On its way to a quartz process tube, the mixed gas passes a tee with a relief valve that opens at 0.2 bar. The quartz must never see more than 0.3 bar. This pipe leads from the tee to the gas outlet in the cart's rear panel, so any pressure lost in it stands between the quartz and its relief valve.

With the origin on the floor under the cart's middle, x right, y rearward and z up, the tee's mouth lies at (5, 148, 616) mm and opens to the left. The outlet's inner mouth lies at (-235, 274, 616) mm and opens forward. Both are double ferrules for 6.35 mm tube, entered by 15.2 mm.

Flow is at most 1 litre a minute of argon, nitrogen, hydrogen or methane, at room temperature. The gas must arrive clean. Build rate: 60 a year.

Pressure loss is the first thing to check, because the relief valve has to feel what the quartz feels. With a 0.9 mm wall the tube has a bore of 4.55 mm and is about 390 mm long. For argon at 1 l/min, 128µLQ/πd⁴ gives about 14 Pa. The relief valve opens at 20,000 Pa, so the loss does not count and a wider pipe would gain nothing.

Both mouths lie at the same height and face each other's line at a right angle. One bend in a level plane joins them, and there is no low point where anything could collect.

I bend it from one piece of 316L tube. It keeps rust out of the process gas, and its only joints are the two ferrules. The radius is 15 mm on the centre line. Both legs stay straight for more than 100 mm outside their fittings, so the pipe can be lined up before the nuts are tightened.

The part in build123d (millimetres):

```python
"""Branch pipe."""

import math
from build123d import *

CART = 600
CART_X = 568
CART_Y = 30
PANEL_T = 1.2
VALVES_X = (-180, -90, 90)
VALVE_Z = 616
DIAL_AT = (187, 613)
GAS_INLETS_X = (108, 172)
GAS_INLET_Z = 524
GAS_OUTLET = (-235, VALVE_Z)  # on the rear panel
GAS_VENT, TANK_VENT, TEE_PORT = (32, VALVE_Z), DIAL_AT, 27  # one relief valve guards the quartz tube, one the tank and its dial; they blow off at the rear
GAS_DECK_Z = 400
MFC_Y = -20
MFC_L = 124
MFC_AXIS = 12.7
TANK_D = 80
TANK_L = 140
TANK_X = 50
TANK_Y = 160
TANK_PORT = 12
TANK_DROP = TANK_D / 2 - MFC_AXIS
PIPE_D, PIPE_WALL, PIPE_R, PIPE_IN = 6.35, 0.9, 15, 15.2  # 1/4 inch tube; it enters a double-ferrule fitting by 0.60 inch, to the shoulder
PIPE_BORE = PIPE_D - 2 * PIPE_WALL
VALVE_PORT = 32
VALVE_SHOULDER = 13
CHECK_L = 60
UNION_IN = 26
UNION_OUT = 22
CONNECTOR_L = 24
PED_W = 180
PIPE_CLAMP = (36, 30, 27)
PIPE_CLAMP_PLATE = 3
PIPE_CLAMP_AXIS = PIPE_CLAMP_PLATE + PIPE_CLAMP[2] / 2
AXIS_Z = 1166
FLANGE_X = 868
PORT_FLOOR = 15
X, Y, Z = Vector(1, 0, 0), Vector(0, 1, 0), Vector(0, 0, 1)
CUT = Mode.SUBTRACT


def rounded_path(points, radii):
    """Lines through points, with an arc of the given radius at each corner."""
    edges, last = [], points[0]
    for a, b, c, r in zip(points, points[1:], points[2:], radii):
        u, v = (b - a).normalized(), (c - b).normalized()
        half = math.radians(u.get_angle(v)) / 2
        start, end = b - u * r * math.tan(half), b + v * r * math.tan(half)
        if (start - last).length > 1e-6:
            edges.append(Edge.make_line(last, start))
        edges.append(Edge.make_three_point_arc(start, b + (v - u).normalized() * r * (1 / math.cos(half) - 1), end))
        last = end
    return [*edges, Edge.make_line(last, points[-1])]


def bent_tube(points, d, bore, *radii):
    points = [Vector(p) for p in points]
    path = Wire(rounded_path(points, radii * (len(points) - 2)))
    with BuildSketch(Plane(origin=points[0], z_dir=points[1] - points[0])) as section:
        Circle(d / 2)
        if bore:
            Circle(bore / 2, mode=CUT)
    sweep(section.sketch, path)


VALVE_Y = -CART / 2 + PANEL_T + VALVE_SHOULDER
VALVE_SEAT = VALVE_PORT - PIPE_IN
UNION_SEAT = CART / 2 - UNION_IN + PIPE_IN
TANK_SEAT = TANK_L / 2 + CONNECTOR_L - PIPE_IN
FLOW_Z, TANK_OUT_Z = GAS_DECK_Z + MFC_AXIS, GAS_DECK_Z + TANK_D / 2 + TANK_DROP
CHECK_Y = MFC_Y + MFC_L / 2
TEE_Y, TEE_SEAT = TANK_Y - TANK_PORT, TEE_PORT - PIPE_IN
TEE, TANK_TEE = (Vector(x, TEE_Y, z) for x, z in (GAS_VENT, TANK_VENT))
VALVE_TURN, CROSSING_Z, FEED_Y, DIAL_DEPTH = 58, 570, -120, 55


def inlet_run(channel, y):
    start, valve = GAS_INLETS_X[channel], VALVES_X[channel]
    turn = valve + VALVE_TURN
    return [(start, -UNION_SEAT, GAS_INLET_Z), (start, y, GAS_INLET_Z), (start, y, CROSSING_Z), (turn, y, CROSSING_Z),
            (turn, y, VALVE_Z), (turn, VALVE_Y, VALVE_Z), (valve + VALVE_SEAT, VALVE_Y, VALVE_Z)]


def mix_run(x, y):
    return [(x, CHECK_Y + CHECK_L - PIPE_IN, FLOW_Z), (x, y, FLOW_Z), (TANK_X - TANK_SEAT, y, FLOW_Z)]


def outlet_run(side, across):
    x, y = VALVES_X[2], TANK_Y + TANK_PORT
    return [(TANK_X + TANK_SEAT, y, TANK_OUT_Z), (side, y, TANK_OUT_Z), (side, across, TANK_OUT_Z), (x, across, TANK_OUT_Z),
            (x, across, VALVE_Z), (x, VALVE_Y + VALVE_SEAT, VALVE_Z)]


def line_run(back, level):  # from the cart to the left flange, behind the pedestal
    x, end, riser = GAS_OUTLET[0], CART_X - FLANGE_X, PED_W / 2 + PIPE_CLAMP_AXIS - CART_Y
    return [(x, CART / 2 + UNION_OUT - PIPE_IN, VALVE_Z), (x, back, VALVE_Z), (x, back, level), (end, riser, level),
            (end, riser, AXIS_Z), (end, PORT_FLOOR + CONNECTOR_L - PIPE_IN - CART_Y, AXIS_Z)]


PIPE_RUNS = {  # the corners of each centre line
    "First inlet pipe": inlet_run(0, y=-180),
    "Second inlet pipe": inlet_run(1, y=-225),
    "Feed pipe": [(0, VALVE_Y + VALVE_SEAT, VALVE_Z), (0, FEED_Y, VALVE_Z), (0, FEED_Y, FLOW_Z), (0, MFC_Y - MFC_L / 2 + PIPE_IN, FLOW_Z)],
    "First mix pipe": mix_run(VALVES_X[0], TANK_Y + TANK_PORT),
    "Second mix pipe": mix_run(VALVES_X[1], TANK_Y - TANK_PORT),
    "Riser pipe": [(TANK_X + TANK_SEAT, TEE_Y, TANK_OUT_Z), (TANK_TEE.X, TEE_Y, TANK_OUT_Z), TANK_TEE - Z * TEE_SEAT],
    "Dial pipe": [TANK_TEE - Y * TEE_SEAT, (TANK_TEE.X, -CART / 2 + DIAL_DEPTH - PIPE_IN, TANK_TEE.Z)],
    "Outlet pipe": outlet_run(side=215, across=-90),
    "Delivery pipe": [(VALVES_X[2] - VALVE_SEAT, VALVE_Y, VALVE_Z), (TEE.X, VALVE_Y, VALVE_Z), TEE - Y * TEE_SEAT],
    "Branch pipe": [TEE - X * TEE_SEAT, (GAS_OUTLET[0], TEE_Y, VALVE_Z), (GAS_OUTLET[0], UNION_SEAT, VALVE_Z)],
    "Vent pipe": [TEE + Y * (TEE_SEAT + CHECK_L), (TEE.X, UNION_SEAT, VALVE_Z)],
    "Gas line": line_run(back=CART / 2 + 50, level=900),
}
name = "Branch pipe"

with BuildPart() as pipe:
    bent_tube(PIPE_RUNS[name], PIPE_D, PIPE_BORE, PIPE_R)

result = pipe.part
```
